This is one of two equal side plates that join the steering hub of a walk-behind machine to its handle. 300 a year, two per machine.

Datum: the steering axis at the hub's underside. The hub is round, 50.8 across and 52 high, with an M10 cross bolt 22 up. The plates lie flat against its sides and are welded to it. The handle bolts to an upright flange 76 high, 422 behind the axis and centred 306 up, which is welded to the plates' rear ends.

The tiller swings 90° each way. Below it, a fixed plate 260 behind the axis rises to 67 above the datum. Over the hub a bracket hangs at 94, reaching 63 from the axis. At full lock the plate's flat side must meet a stop that stands 38 to 47 from the axis and ends 15 above the datum. The operator may lean on the grips, 560 behind the axis, with 500 N shared by both plates. Bare hands touch the edges.

The plate has to leave the hub low, under the bracket, and then climb steeply over the fixed plate behind. I cut that path as one swan-neck from 7.94 mm S355, so there is no joint in the arm.

The lower arm is 52 mm high, as the hub is, and stays 42 mm below the bracket. Its lower edge starts at the datum, so its flat side meets the stop at full lock. The neck then rises about 70 mm wide and passes the fixed plate with about 17 mm to spare. It ends 56 mm high at the flange.

Half of 500 N bends the arm at the hub by 250 × 0.535 = 134 Nm. On 52 × 7.94 mm that is 37 MPa, so the handle feels stiff. A 10.5 mm hole takes the cross bolt. All long edges are broken by 0.3 mm for the hands.

CAD program (build123d, mm):

```python
"""Tiller plate, in side view.

x runs forward from the steering axis and y up from the floor; the hub's underside, the brief's datum, lies at y = 706.
"""

from functools import cache
from math import acos, sin, tan
from build123d import *

T5 = 4.76
T8 = 7.94
EDGE_BREAK = 0.3  # the chamfer on long cut edges that a hand meets
HOUSING_Z = (477, 675)
KINGPIN_BUSH = (40, 44, 24, 53, 2)  # bore, outside, length, flange and its thickness
TAIL_SPRING = (64, 7.938, 55)
SPRING_TOP = HOUSING_Z[0] - KINGPIN_BUSH[4] - T5
KINGPIN_Z = (180, SPRING_TOP - TAIL_SPRING[2] - T5, 676, 706, 775)  # foot, spring seat, thread, tiller seat, top
TILLER_BOLT_Z = 728
TILLER_END = -422
CUT = Mode.SUBTRACT


def trace(corners, closed=True):
    """Lines through corners (u, v); a third number rounds that corner."""
    points, marks = [Vector(c[0], c[1]) for c in corners], []
    for k, (corner, here) in enumerate(zip(corners, points)):
        if len(corner) < 3 or not corner[2]:
            marks.append((here, None, here))
            continue
        back, on = (points[k - 1] - here).normalized(), (points[(k + 1) % len(points)] - here).normalized()
        half, r = acos(back.dot(on)) / 2, corner[2]
        marks.append((here + back * (r / tan(half)), here + (back + on).normalized() * (r / sin(half) - r), here + on * (r / tan(half))))
    edges = []
    for k, (start, middle, end) in enumerate(marks):
        if middle is not None:
            edges.append(Edge.make_three_point_arc(start, middle, end))
        following = marks[(k + 1) % len(marks)][0]
        if (closed or k < len(marks) - 1) and (following - end).length > 1e-5:
            edges.append(Edge.make_line(end, following))
    return Wire(edges)


def outline(*corners, mode=Mode.ADD):
    add(Face(trace(corners)), mode=mode)


def holes(d, *centres):
    with Locations(*centres):
        Circle(d / 2, mode=CUT)


def dress_edges(part, thickness, size):
    """Chamfers the cut outline of a sheet on both faces; size 0 leaves the blank as it comes off the laser."""
    cut = ShapeList(face for face in part.faces() if 2 * face.area < thickness * face.outer_wire().length)
    if size:
        chamfer([edge for edge in cut.edges() if not edge.is_closed and abs(edge.length - thickness) > 0.01], size)


@cache
def make_tiller_plate(edge=EDGE_BREAK):
    low = KINGPIN_Z[3]
    with BuildPart() as p:
        with BuildSketch():
            outline((36, low, 3), (36, low + 52, 3), (-150, low + 52, 100), (-305, 1040, 130), (TILLER_END, 1040),
                    (TILLER_END, 984), (-354, 984, 90), (-205, low, 140))
            holes(10.5, (0, TILLER_BOLT_Z))
        extrude(amount=T8)
        dress_edges(p.part, T8, edge)
    return p.part


result = make_tiller_plate()
```
